Four brackets hang an outdoor electrical box on a customer's frame; this is one of them.
- Frame: M10 studs at 740 × 440 mm. The box is 700 mm wide, so each stud stands 20 mm outside its side wall, and a socket must fit on the nut there.
- The bracket joins the box's flat back wall, 1.5 mm steel, inboard of the side edge.
- Cooling fins reach 38 mm behind that wall. The frame's face must lie 50 mm behind it, so that air can rise.
- Width over everything: 850 mm at most, which is 55 mm beyond a stud.
- Load: the box, at most 45 kg. If only two brackets carry it, each takes 45 × 9.81 / 2 = 220 N downward. With the centre of mass about 160 mm out, each upper one is also pulled off the frame with 441 × 160 / 440 / 2 = 80 N.
- Outdoors in shade, −20 to +45 °C.
- 8,000 a year.

A Z-shaped strap does the job: a foot on the box, an upright that sets the 50 mm distance, and an ear for the stud. It is laser cut from 3 mm S235 and bent twice, then welded to the back wall and powder coated with the box.

The upright stands 10 mm inboard of the box's side, so the 11 mm hole lies 30 mm from it. That offset governs the thickness. The weight twists the 40 mm wide upright: 220 × 30 / (40 × 3² / 3) = 55 MPa. The pull bends it: 80 × 30 / (40 × 3² / 6) = 40 MPa. Together they make about 100 MPa. In 2 mm sheet the same loads give about 230 MPa, which is the yield point of S235.

The foot reaches 35 mm inboard over the full 40 mm width and gives a flat area for welding. The ear ends 16 mm beyond the stud, well inside the width limit.

The part in CadQuery (millimetres):

```python
"""Wall lug, drawn lying on its foot.

The box's back wall is at z = 0 and the frame's face at z = 50. x runs outward from the middle of the upright, which is 10 inboard of the box's side; y is vertical once the box hangs.
"""

import cadquery as cq

LUG_T, LUG_W, LUG_OFF, LUG_FOOT, LUG_EAR, LUG_HOLE_AT = 3, 40, 50, 35, 46, 30
WALL_HOLE = 11

half = LUG_T / 2
bend = 1.5 * LUG_T  # bend radius of the middle line
low = half + bend  # height of the lower bend's centre
high = LUG_OFF - half - bend  # height of the upper bend's centre

lug = (
    cq.Workplane("XZ")
    .moveTo(-LUG_FOOT, 0)
    .lineTo(-bend, 0)
    .tangentArcPoint((half, low), relative=False)
    .lineTo(half, high)
    .tangentArcPoint((bend, LUG_OFF - LUG_T), relative=False)
    .lineTo(LUG_EAR, LUG_OFF - LUG_T)
    .lineTo(LUG_EAR, LUG_OFF)
    .lineTo(bend, LUG_OFF)
    .tangentArcPoint((-half, high), relative=False)
    .lineTo(-half, low)
    .tangentArcPoint((-bend, LUG_T), relative=False)
    .lineTo(-LUG_FOOT, LUG_T)
    .close()
    .extrude(LUG_W / 2, both=True)
)
lug = lug.faces(">Z").workplane(origin=(LUG_HOLE_AT, 0, LUG_OFF)).hole(WALL_HOLE)
lug = lug.edges("|Z and >X").fillet(8)

result = lug
```
